- Job: a hand-turned sleeve that locks a drone's folding arm straight, without play.
- Datum: arm axis; x = 0 at the frame's face, positive outward.
- Inner half of the joint: a half-shell tongue with an M50 x 2 outside thread, x = 36 to 47.
- Outer half: the same helix runs on to x = 64, but is cut 0.3 mm slack on its diameter, so that the sleeve pulls on the tongue's thread. Behind it is a 45 degree seat, from radius 23.5 at x = 72 to radius 22 at x = 73.5, then a 44 mm cylinder to x = 85 and a 40 mm tube. The sleeve goes on over that tube.
- To fold, the sleeve must clear the tongue and stay on the outer thread.
- A fixed barrel of radius 25.5 ends at x = 30.
- A sprung catch has a 4 mm wide tooth at x = 31.6 to 34.6 that reaches in to radius 26.4; its leaf lies over it at radius 29.9.
- Load: 64 N m bending in flight, 150 N m proof.
- Outdoors, gloved hands. 400 a year.

The sleeve has to pull two halves together and still let go by hand, so it is a nut with a lip. An M50 x 2 thread from x = 37.5 to 68 takes both halves, and a 45 degree lip behind it bears on the outer half's seat. Nine turns bring its face from x = 31 to 49, clear of the tongue, with four turns left on the thread.

I estimate 335 MPa at the proof load, to be tested. That rules out 6061 and leaves 7075-T6, with a yield of 480. The sleeve is turned from bar, and flutes and notches are then milled.

Eight ribs, 59 mm across, give gloves a grip and pass 0.4 mm under the catch's leaf. The flutes between them leave 2.5 mm of wall over the thread. Eight notches, 4.6 mm wide, take the tooth; one every 45 degrees means 0.25 mm of travel between locked positions. The smallest bore, 44.4 mm, passes the tube and the 44 mm cylinder.

The model, in build123d:

```python
"""Lock sleeve. Runs from the outer half's thread onto the tongue's, and its lip then presses the outer half against the inner one. Thread and seat are greased.
Backed off for folding, it still has four turns on its thread."""

from math import degrees
from build123d import *

JOINT_R = 25.5
SHELL_R = 24
NEST_R = 22
SLEEVE_X = 31  # the sleeve's face
LOCK_THREAD = 50
LOCK_PITCH = 2
NUT_X = (37.5, 68)
THREAD_LEAD_IN = 1.5
LOCK_SEAT_X, SLEEVE_LIP_END = 72, 77  # the outer half's 45 degree seat, and the back of the sleeve's lip that bears on it
SLEEVE_R, SLEEVE_END, RIB_R, RIB_END, RIB_W, RIBS, FLUTE_R = 27.5, 86, 29.5, 72, 4, 8, 8.5
NOTCH_W = 4.6
NOTCH_DEPTH = 6.5
CUT = Mode.SUBTRACT


def at_x(x):
    return Plane.YZ.offset(x)


def outline(points, plane=Plane.XY):
    """A closed outline; a third number rounds that corner."""
    with BuildSketch(plane) as sketch:
        Polygon(*[p[:2] for p in points], align=None)
        for p in points:
            if len(p) > 2:
                fillet(sketch.vertices().sort_by_distance((p[0], p[1], 0))[0], p[2])
    return sketch.sketch


def turn_x(profile, mode=Mode.ADD):
    """Revolves (x, r) points about x."""
    revolve(outline(profile), Axis.X, mode=mode)


THREAD_R, PILOT_R = LOCK_THREAD / 2, LOCK_THREAD / 2 - THREAD_LEAD_IN
SLEEVE_MOUTH_R, SLEEVE_CORE_R, SLEEVE_LIP_R = THREAD_R + 0.3, THREAD_R - LOCK_PITCH / 2, NEST_R + 0.2
SLEEVE_OUTSIDE = [(SLEEVE_X, RIB_R - 0.5), (SLEEVE_X + 0.5, RIB_R), (RIB_END, RIB_R), (RIB_END + 4, SLEEVE_R), (SLEEVE_END - 4, SLEEVE_R), (SLEEVE_END, SHELL_R + 1.5)]
SLEEVE_INSIDE = [(SLEEVE_END, SHELL_R + 0.3), (SLEEVE_LIP_END, SHELL_R + 0.3), (SLEEVE_LIP_END, SLEEVE_LIP_R),
                 *((LOCK_SEAT_X + PILOT_R - r, r) for r in (SLEEVE_LIP_R, SLEEVE_CORE_R)), (NUT_X[1], SLEEVE_CORE_R), (NUT_X[1], THREAD_R),
                 (NUT_X[0], THREAD_R), (NUT_X[0] + THREAD_R - SLEEVE_MOUTH_R, SLEEVE_MOUTH_R), (SLEEVE_X, SLEEVE_MOUTH_R)]

with BuildPart() as sleeve:
    turn_x([*SLEEVE_OUTSIDE, *SLEEVE_INSIDE])
    with BuildSketch(at_x(SLEEVE_X)):  # flutes between the grip ribs
        reach = SLEEVE_R + FLUTE_R
        half = 180 / RIBS - degrees((RIB_W / 2 + 5.2) / RIB_R)
        for k in range(RIBS):
            SlotArc(Edge.make_circle(reach, start_angle=360 * k / RIBS - half, end_angle=360 * k / RIBS + half), 2 * FLUTE_R)
    extrude(amount=RIB_END + 4 - SLEEVE_X, mode=CUT)
    with BuildSketch(at_x(SLEEVE_X)):
        with PolarLocations(JOINT_R, RIBS):
            Rectangle(10, NOTCH_W)
    extrude(amount=NOTCH_DEPTH, mode=CUT)

result = sleeve.part
```
